- Hinge pin for the knuckles and middle joints of a prosthetic hand's four fingers: one design for both places.
- Both forks are cast aluminium, 12 mm over their spot faces, with 2.5 mm holes. The spot faces are 4.5 mm across.
- Knuckle: cheeks 7.0 mm apart, round a tongue 6.8 mm wide. Middle joint: cheeks 8.7 mm apart, round a tongue 8.5 mm wide. Each tongue has a bronze bush with a 2.5 mm bore.
- The pin stays still in the fork while the bush turns on it. The fork must not be squeezed, or the joint binds.
- At most 1 mm may stand out beyond a spot face.
- Worst load is 1,500 N across the pin, at the knuckle.
- Sweat and dust, no seals. The pin must come out again to change a spring.
- 4,800 a year.

A press fit would stress the thin cast cheeks, so the pin is bonded. Under its head is a land of 2.48 mm, 1.65 mm long, which is as thick as the thinner cheek. The bond then stays out of the bush. The rest is 2.46 mm and runs free. The compound must be of medium strength, about 10 MPa: it then holds the land's 13 mm² with some 130 N, and the pin is pressed out cold from its far end, with a tube under the near cheek, round the head. Heat is no way out. It takes about 250 °C, which melts the acetal arbor inside the spring and loosens the bush.

The far end is closed by an M1.6 x 3 screw with a wafer head, 3.6 mm across and 0.7 mm high. To keep that from squeezing the fork, the pin is 12.25 mm long under the head: the screw seats on the pin's end, 0.25 mm clear of the cheek. Its head then stands out 0.95 mm; a common pan head would be too high.

In shear the thread is the weak section, as it reaches past the far shear plane. There 1500 / 2 = 750 N act on 2.7 mm², or about 275 MPa.

Bending asks for more. If the bush spreads the load evenly, the arm at the knuckle is 2.5 / 2 + 0.1 + 6.8 / 4 = 3.05 mm, and 750 x 3.05 = 2,290 N mm put about 1,560 MPa on the middle of the pin. 420 stainless bar, tempered to 800 MPa, has only half of that. So the turned pins are hardened in vacuum, which leaves no scale on their fits, and tempered below 300 °C to about 50 HRC. They then yield at about 1,400 MPa, and at worst only their skin gives a little: the whole section gives way at 1,400 x 2.46³ / 6, or about 3,470 N mm. In this state the steel also resists wear, and sweat better than the softer bar does. A stiff bush bears more at its ends, which eases the bending; how much is to be tested.

The head is 3.8 mm across and 0.9 mm high. At this number the pin is a plain bar-lathe part, hardened after turning.

The model, in CadQuery:

```python
"""Joint pin."""

import cadquery as cq

THREAD_D, PITCH = 1.6, 0.35  # M1.6, coarse
THREAD_DEPTH = 3.6
RUN_OUT = 2  # pitches of drilled hole below a blind thread
BOND = 0.02  # play of seats that take retaining compound
PLAY = 0.04  # clearance of running fits
PIN_D = 2.5
MIDDLE_FORK = 8.7
EARS = 12

PIN_HEAD_R, PIN_HEAD_H, PIN_PROUD = 1.9, 0.9, 0.25
JOINT_PIN = (EARS, (EARS - MIDDLE_FORK) / 2, -BOND)  # stainless steel 420, hardened after turning and tempered to about 50 HRC


def pin_outside(grip, land, fit):
    """The land under the head is fast in the first cheek. The screw seats on the pin's end, so it clamps nothing that turns."""
    fast, free, end = (PIN_D + fit) / 2, (PIN_D - PLAY) / 2, grip + PIN_PROUD
    return [
        (PIN_HEAD_R - 0.5, -PIN_HEAD_H),
        (PIN_HEAD_R, 0.4 - PIN_HEAD_H),
        (PIN_HEAD_R, 0),
        (fast, 0),
        (fast, land - 0.1),
        (free, land),
        (free, end - 0.3),
        (free - 0.1, end),
    ]


def make_pivot_pin(grip, land, fit):
    end = grip + PIN_PROUD
    pin = (
        cq.Workplane("XZ")
        .polyline([(0, -PIN_HEAD_H), *pin_outside(grip, land, fit), (0, end)])
        .close()
        .revolve(360, (0, 0), (0, 1))
    )
    thread = cq.Workplane("XY", origin=(0, 0, end)).circle(THREAD_D / 2).extrude(-THREAD_DEPTH)
    drilled = (
        cq.Workplane("XY", origin=(0, 0, end))
        .circle((THREAD_D - PITCH) / 2)
        .extrude(-(THREAD_DEPTH + RUN_OUT * PITCH))
    )
    return pin.cut(thread).cut(drilled)


result = make_pivot_pin(*JOINT_PIN)
```
